This is the lowest and longest tread of a household step ladder, 280 mm above the floor, and 20,000 are needed a year; five more steps of the same kind follow, each 24 mm shorter than the one below. It joins two channel rails, 68 mm deep outside with 22 mm flanges turned inward and walls of 1.3 mm, which lean 15° from the vertical and converge upward by 2.3° each; at the tread's rear edge the inner faces of their webs are 486 mm apart. The tread must lie level and grip a damp shoe, carry 1,230 N, take 1.5 times that at mid-span under a 90 mm wide shoe without permanent bend, and keep the rails from racking.

The step is a beam between two leaning rails, so I extrude it in 6061-T6 as a level tread with two skirts that slope 15°. One die then serves all six lengths, and only the saw cuts, made at the rails' flare, differ.

The skirts fit between the flanges with 0.25 mm to spare on each side, which makes the tread 67 mm deep. They hang 30 mm down and end in lips of 9 x 2 mm, where the metal works hardest. Between rivet lines 463 mm apart, 1,230 N gives 142 N m. Over about 1,400 mm³ that is 100 MPa, or 150 MPa at the proof load, against a yield of 240 MPa.

Each end has four 4.9 mm holes for steel blind rivets, two per skirt and 16 mm apart so that they resist racking. The lower ones leave room for the rivet's tail above the lip. Blunt ribs, 0.7 mm high and 6 mm apart, give grip.

The model, in FreeCAD:

```python
"""First step."""

import FreeCAD as App
import Part
from FreeCAD import Vector
from math import cos, radians, sin, tan

SIDES = -1, 1
HALF_WIDTH = 256  # over the front rails, at the floor
LEAN = 15
FLARE = 2.3
EDGE_R = 0.4  # least corner of an extrusion die
SEAT_GAP = 0.25  # between a skirt and the rail flange, until the rivets draw it shut
RAIL_DEPTH = 68
RAIL_WALL = 1.3
HEEL_R = 1.5
RIVET_LINE = 13  # from the outside of a web to the rivets in its flange
FIRST_STEP = 280
STEP_SKIRT = 30
TREAD_T, STEP_WALL, STEP_ROOT_R, STEP_LIP, STEP_LIP_T = 1.5, 1.3, 1.2, 9, 2
STEP_END_GAP = 0.6
STEP_RIVETS = 7.5, 23.5  # below the tread
RIB_PITCH, RIB_WIDTH, RIB_HEIGHT = 6, 2, 0.8
STEP_HOLE = 4.9
HOLE_DEPTH = 9  # deeper than any riveted stack
SLOPE, SLANT, TAPER = tan(radians(LEAN)), 1 / cos(radians(LEAN)), tan(radians(FLARE))

# The back of the front rails: x across the ladder, y up between the rails from the floor, normal forward.
NORMAL = Vector(cos(radians(LEAN)), sin(radians(LEAN)), 0)
FRONT = App.Placement(
    Vector(FIRST_STEP * SLOPE, -FIRST_STEP, 0),
    App.Rotation(Vector(0, 0, -1), Vector(-sin(radians(LEAN)), cos(radians(LEAN)), 0), NORMAL, "ZXY"),
)


def along(x, height):
    """How far up the leaning frame a point lies, x in front of the frame's back and at a height over the floor."""
    return (height - x * sin(radians(LEAN))) / cos(radians(LEAN))


def half(z):
    """Half the width over the rails, z up the frame."""
    return HALF_WIDTH - z * TAPER


def step_seats(x):
    """Where the rivets pass through the flanges at x."""
    skirt = RAIL_WALL if x == 0 else x - RAIL_WALL
    heights = [along(skirt, FIRST_STEP) - drop for drop in STEP_RIVETS]
    return [(side * (half(z) - RIVET_LINE), z) for side in SIDES for z in heights]


def ribs(x0, x1):
    """Grip ribs on a level face from x0 to x1."""
    count = int((x1 - x0) // RIB_PITCH)
    middles = [(x0 + x1) / 2 + (k - (count - 1) / 2) * RIB_PITCH for k in range(count)]
    return [c for x in middles for c in ((x - RIB_WIDTH / 2, 0, 0), (x, RIB_HEIGHT, EDGE_R), (x + RIB_WIDTH / 2, 0, 0))]


def raked(corners):
    """Leans skirts as the rails lean, under a tread that stays level."""
    return [(x - y * SLOPE, y, r) for x, y, r in corners]


def step_section():
    """Corners (x, y, radius) of the step's section."""
    x0, x1 = (RAIL_WALL + SEAT_GAP) * SLANT, (RAIL_DEPTH - RAIL_WALL - SEAT_GAP) * SLANT
    skirt = [
        (0, 0, HEEL_R),
        (0, -STEP_SKIRT, HEEL_R),
        (STEP_LIP, -STEP_SKIRT, EDGE_R),
        (STEP_LIP, STEP_LIP_T - STEP_SKIRT, EDGE_R),
        (STEP_WALL * SLANT, STEP_LIP_T - STEP_SKIRT, EDGE_R),
        (STEP_WALL * SLANT, -TREAD_T, STEP_ROOT_R),
    ]
    return ribs(x0, x1) + raked([(x1 - x, y, r) for x, y, r in skirt] + [(x0 + x, y, r) for x, y, r in skirt[::-1]])


# The extruded bar, with its corners rounded
corners = step_section()
points = [Vector(x, y, -HALF_WIDTH) for x, y, _ in corners]
bar = Part.Face(Part.makePolygon(points + points[:1])).extrude(Vector(0, 0, 2 * HALF_WIDTH))
for radius in sorted({r for _, _, r in corners} - {0}):
    spots = [Vector(x, y, 0) for x, y, r in corners if r == radius]
    edges = [e for e in bar.Edges if any((e.CenterOfMass - spot).Length < 0.001 for spot in spots)]
    bar = bar.makeFillet(radius, edges)

# Ends parallel to the webs of the flared rails
inset = (RAIL_WALL + STEP_END_GAP) / cos(radians(FLARE))
bottom, top = half(0) - inset, half(2 * FIRST_STEP) - inset
outline = [(-bottom, 0), (bottom, 0), (top, 2 * FIRST_STEP), (-top, 2 * FIRST_STEP), (-bottom, 0)]
between_webs = Part.Face(
    Part.makePolygon([FRONT.multVec(Vector(x, y, 0)) for x, y in outline])
).extrude(NORMAL * RAIL_DEPTH)

# Rivet holes through the back and front skirts
back_holes = [
    Part.makeCylinder(STEP_HOLE / 2, HOLE_DEPTH, FRONT.multVec(Vector(x, y, 0)), NORMAL)
    for x, y in step_seats(0)
]
front_holes = [
    Part.makeCylinder(STEP_HOLE / 2, HOLE_DEPTH, FRONT.multVec(Vector(x, y, RAIL_DEPTH)), NORMAL * -1)
    for x, y in step_seats(RAIL_DEPTH)
]

result = bar.common(between_webs).cut(back_holes + front_holes)
Part.show(result)
```
